Between a small outrunner motor and its pusher propeller, this part closes a slit collet onto the shaft and drives the propeller by its face. Measured aft from the rotor's end face, the collet begins at 1 mm. Its cone is 6.5 mm in diameter at 1.5 mm and 4.5 mm at 6 mm, then runs into a 4 mm stud. The propeller's hub is 11 mm in diameter with a 4.1 mm bore, and its front face must lie at 9.5 mm. A nut behind the hub clamps the stack with at least 85 N. Peak torque is 0.033 N m, at up to 16,000 rpm. The drone flies outdoors; 2,000 sets are built yearly.

Two surfaces do the work here: a cone that squeezes the collet, and a flat that turns the propeller. They must run true to each other at 16,000 rpm, so the part is turned from 6061-T6 bar. Outside and cone are cut in one chucking, and the drive face in a second, with the 11 mm body in soft jaws bored to it and its front face against their step.

The seat has the collet's own taper and is 6.28 mm wide at its mouth. It meets the cone 1 mm from the collet's end, which leaves 2 mm to the rotor for drawing up. The hole beyond is 4.2 mm and clears the stud by 0.1 mm all round, so only the cone centres the washer.

The body is 11 mm in diameter, with about 2.4 mm of wall round the mouth. It flares to a 14 mm flange, 2 mm thick, which supports the whole hub. At a mean radius of 4 mm and a friction coefficient of 0.15, the face needs 0.033 / (0.004 x 0.15) = 55 N, about two thirds of the clamp.

CAD program (FreeCAD, mm):

```python
"""Drive washer.

z points aft from the washer's front face, which lies 2 mm aft of the rotor's end face.
COLLET_AT and WASHER_AT are levels along the shaft, on a scale that has the rotor's end face at 28.
"""

import FreeCAD as App
import Part
from FreeCAD import Vector

COLLET_AT = 29
COLLET_D = 6.5
COLLET_NECK = 4.5
COLLET_CONE = (0.5, 5)
WASHER_AT, WASHER_D, WASHER_FLANGE, WASHER_LENGTH, WASHER_BORE = 30, 11, (14, 2), 7.5, 4.2
CHAMFER = 0.3


def cone_radius(z):
    """The collet's cone, z from its slit end."""
    return COLLET_D / 2 - (COLLET_D - COLLET_NECK) / 2 * (z - COLLET_CONE[0]) / (COLLET_CONE[1] - COLLET_CONE[0])


mouth, step = cone_radius(WASHER_AT - COLLET_AT), WASHER_LENGTH - WASHER_FLANGE[1]
throat = (mouth - WASHER_BORE / 2) / (cone_radius(0) - cone_radius(1))
profile = [
    Vector(mouth, 0, 0),
    Vector(WASHER_D / 2 - CHAMFER, 0, 0),
    Vector(WASHER_D / 2, 0, CHAMFER),
    Vector(WASHER_D / 2, 0, step - 1),
    Vector(WASHER_FLANGE[0] / 2, 0, step),
    Vector(WASHER_FLANGE[0] / 2, 0, WASHER_LENGTH),
    Vector(WASHER_BORE / 2, 0, WASHER_LENGTH),
    Vector(WASHER_BORE / 2, 0, throat),
]
washer = Part.Face(Part.makePolygon(profile + profile[:1])).revolve(Vector(0, 0, 0), Vector(0, 0, 1), 360)

result = washer
Part.show(result)
```
